Over the travel motor of a pallet car goes a cover that keeps out dust and hands. It is fixed along one side only, to the top of a frame beam with three M5 threads in a row, 171 mm apart; the beam's edge is 39 mm from that row. Take the first thread as datum. The motor's axis runs parallel to the row, 200 mm away, and its top lies 4 mm below the beam's. The motor reaches from 18 to 370 mm along the row. A brake lever, 10 mm thick, stands up through the cover 200 mm from the row and 110 mm along it. It swings 16 mm each way along the row, and its grip is 20 mm thick. The deck's foot begins 255 mm from the row, just above the beam's level. A push of 50 N on the free edge must not press the cover onto the motor. 60 a year.

The cover is one DC01 sheet, 2.5 thick, 398 along the beam and 256 wide. It starts 11 behind the screw row and stops 10 short of the deck's foot.

From the beam's edge it overhangs about 206. With 50 N on the free edge, a strip 398 wide and 2.5 thick bends about 1.5 mm, less than the 4 above the motor. A 14 mm lip is folded up along that edge. It spreads a push at the middle over the whole length, and takes no room from the motor below. A push at a corner also twists the sheet: above the motor's top, one 2 thick would then sink about 5 mm and touch the motor. Stiffness grows with the cube of the thickness, so at 2.5 it sinks 5 / 1.95 = 2.6, and 1.4 stay free.

The lever needs 10 + 2 x 16 = 42 of length, so its slot is 44 x 16. The 20 mm grip doesn't pass through, so the lever is screwed in after the cover is on.

Laser and one bend make the piece, with 5.5 holes for the screws. It is too long for the drum, so its edges are chamfered before painting.

The part in CadQuery (millimetres):

```python
"""Drive cover. Its underside is at z = 0, x runs from the edge behind the screws toward the lip, y along the row; the first thread lies at (11, 20)."""

import cadquery as cq

WHEELBASE = 1320
BLUE_X = 45
BLUE_Y = 390
RELEASE_AT = 260
LEVER_SLOT = (44, 12)
SHEET_T = 2.5  # at 2, a push on a corner would press the cover onto the motor
COVER_FROM, COVER_TO, COVER_X, COVER_W, COVER_LIP, COVER_SCREWS, COVER_SCREW_X = -8, 390, -826, 256, 14, (20, 191, 362), -815
CLEAR = {3: 3.2, 4: 4.5, 5: 5.5, 6: 6.6, 8: 9, 10: 11, 12: 13.5, 16: 17.5}


cover = (
    cq.Workplane("XZ", origin=(0, COVER_FROM, 0))
    .moveTo(0, 0)
    .lineTo(COVER_W - 2 * SHEET_T, 0)
    .tangentArcPoint((COVER_W, 2 * SHEET_T), relative=False)
    .lineTo(COVER_W, COVER_LIP)
    .lineTo(COVER_W - SHEET_T, COVER_LIP)
    .lineTo(COVER_W - SHEET_T, 2 * SHEET_T)
    .tangentArcPoint((COVER_W - 2 * SHEET_T, SHEET_T), relative=False)
    .lineTo(0, SHEET_T)
    .close()
    .extrude(COVER_FROM - COVER_TO)
)
screw_holes = (
    cq.Workplane("XY")
    .pushPoints([(COVER_SCREW_X - COVER_X, y) for y in COVER_SCREWS])
    .circle(CLEAR[5] / 2)
    .extrude(SHEET_T)
)
lever_slot = (
    cq.Workplane("XY")
    .center(BLUE_X - WHEELBASE / 2 - COVER_X, BLUE_Y - RELEASE_AT)
    .slot2D(LEVER_SLOT[0], LEVER_SLOT[1] + 4, 90)
    .extrude(SHEET_T)
)

result = cover.cut(screw_holes).cut(lever_slot)
```
